A small wiper cleans the camera window of an outdoor robot. The part wanted here joins its rubber blade to the arm.

The blade is a flat strip, 1 mm thick, 52 mm long and 6.2 mm high. At least 3.5 mm of it must hang free, to bend on the glass. The arm is a leaf spring that ends in a curled eye, 6 mm wide and 4 mm outside. The eye turns on a steel pin, 3 mm thick and 12 mm long, whose axis is 11.5 mm above the glass. The arm presses there with 1 N and swings 80° once a second.

Arm and glass are never quite parallel, so the blade must be able to rock by 1° each way and press evenly from end to end. Sun, rain, frost. One to a robot, 100 a year.

Even pressure comes from holding the blade at its middle only. The carrier is a beam 54 mm long, 5 mm wide and 4.5 mm high, with two ears at its centre that take the pin. The arm's 1 N then splits equally between both halves, and the beam can rock on the pin until the whole lip touches.

The ears are 6.5 mm apart, so the 6 mm eye turns freely but can't twist far. They measure 12 mm over their outsides, the pin's length. The eye stays 1 mm above the beam, which leaves room to rock. The pin's hole is 3.2 mm, so the pin goes in without force and is bonded.

The beam's underside is 4 mm above the glass, and 4.2 mm of blade hangs free, so the glass bends its lip back by 0.2 mm. A slot 1.2 mm wide and 2 mm deep takes the blade's back, with closed ends so that it can't creep out sideways. The slot is 0.2 mm wider than the blade and doesn't grip it, so the blade is bonded in.

Printed in PA12 powder, slot, ears and pin hole come in one piece without a tool.

CAD program (CadQuery, mm):

```python
"""Blade carrier. Rocks on a pin at its middle, so that the whole blade lies on the glass.
z = 0 is the glass, and y = 0 the axis of the wiper's shaft, 41 mm from the pin."""

import cadquery as cq

WIPER_AT = -41
BLADE = (1, 52, 6)
LEAF = (6, 0.4)
CARRIER, CARRIER_Z, BLADE_PIN, BLADE_PIN_Z = (5, 54), (4, 8.5), (3, 12), 11.5


def block(width, length, low, high):
    return cq.Workplane(origin=(0, -WIPER_AT, low)).box(
        width, length, high - low, centered=(True, True, False)
    )


(width, length), (low, high), (pin, across), (t, blade, top) = CARRIER, CARRIER_Z, BLADE_PIN, BLADE

pin_hole = (
    cq.Workplane("YZ", origin=(0, -WIPER_AT, BLADE_PIN_Z))
    .circle((pin + 0.2) / 2)
    .extrude(across / 2, both=True)
)

carrier = (
    block(across, 8, low, BLADE_PIN_Z + 4)
    .edges("|X and >Z")
    .fillet(3)
    .cut(block(LEAF[0] + 0.5, 8, high, BLADE_PIN_Z + 4))
    .union(block(width, length, low, high))
    .cut(block(t + 0.2, blade + 0.4, low, top))
    .cut(pin_hole)
)

result = carrier
```
